On the rear gate of a military load carrier, marker poles of up to 10 kg and 1.2 m stand in open tubes, and this part carries one such tube. The aluminium tube is 80 mm across, leans outward by 20 degrees, and its foot is centred 66 mm from the gate along the slope. The datum is where the plane of the tube's foot meets the gate's outer face. Two M6 bolts go through the gate there, 27 mm up and 16 mm to each side. A separate 4 mm rib, bolted to the gate lower down, props the part from below along its middle. Bumps reach 3 g, and rain must not stay in the tube. 90 a year are wanted.

A bump puts about 294 N on the pole, whose centre of mass is some 270 mm out from the gate: near 79 N m. A bare 4 mm shelf, 92 mm wide, would see about 320 MPa at its root and yield. With the rib below, the shelf only has to spread the load and seat the tube, so 4 mm of 5052-H32 is enough, and it welds to both.

It is laser cut and folded once, by 70 degrees, so that the shelf falls 20 degrees outward and the tube can be sawn square. The shelf's 92 mm leave 6 mm on each side of the tube for the weld, and its outer corners are rounded to 25 mm, as people pass close by. Two 10 mm holes drain the tube, 12 mm to each side of its middle and 29 mm farther out. A single hole under the middle would fail: the shelf falls outward, so rain would stand some 11 mm deep against the tube's outer wall, and the rib would run across the hole. The two leave less than 1 mm of water and clear the rib and its weld.

The upright part rises 40 mm against the gate and narrows toward the top, round the two 6.6 mm bolt holes.

The model, in CadQuery:

```python
"""Holder shelf."""

import math
import cadquery as cq


def sin(angle): return math.sin(math.radians(angle))


def cos(angle): return math.cos(math.radians(angle))


def tan(angle): return math.tan(math.radians(angle))


CLEAR = {3: 3.4, 4: 4.5, 5: 5.5, 6: 6.6, 8: 9, 10: 11, 12: 13.5, 16: 17.5}  # ISO 273 clearance holes
BEND_R = 1.5  # inside bend radius, in thicknesses
CUP_TILT = 20
CUP_OUT = 58
CUP_T = 4
CUP_BOLTS = [(-16, 27), (16, 27), (26, -42), (26, -66)]  # about the root of the shelf


def setback(angle, t):
    """From the outside corner of a fold to where its bend begins."""
    return (BEND_R + 1) * t * tan(abs(angle) / 2)


def make_holder_shelf():
    angle = 90 - CUP_TILT
    fold = -CUP_T / cos(CUP_TILT) + setback(angle, CUP_T)
    outer_r = (BEND_R + 1) * CUP_T

    root = (
        cq.Workplane("XY")
        .polyline([(46, fold), (28, 40), (-28, 40), (-46, fold)])
        .close()
        .pushPoints(CUP_BOLTS[:2])
        .circle(CLEAR[6] / 2)
        .extrude(CUP_T)
    )

    bend = (
        cq.Workplane("XZ", origin=(0, fold, 0))
        .center(0, CUP_T / 2)
        .rect(92, CUP_T)
        .revolve(angle, (0, outer_r - CUP_T / 2), (-1, outer_r - CUP_T / 2))
    )

    # x runs along the fold, y away from the bend
    top = cq.Plane(
        origin=(0, fold - outer_r * sin(angle), outer_r * (1 - cos(angle))),
        xDir=(-1, 0, 0),
        normal=(0, sin(angle), cos(angle)),
    )
    outline = (
        cq.Sketch()
        .push([(0, 54)])
        .rect(92, 108)
        .reset()
        .vertices(">Y")
        .fillet(25)
        .reset()
        .push([(side * 12, CUP_OUT + 29) for side in (1, -1)])
        .circle(10 / 2, mode="s")  # drains, at the tube's low side and clear of the rib
        .reset()
    )
    flange = cq.Workplane(top).placeSketch(outline).extrude(CUP_T)

    return root.union(bend).union(flange)


result = make_holder_shelf()
```
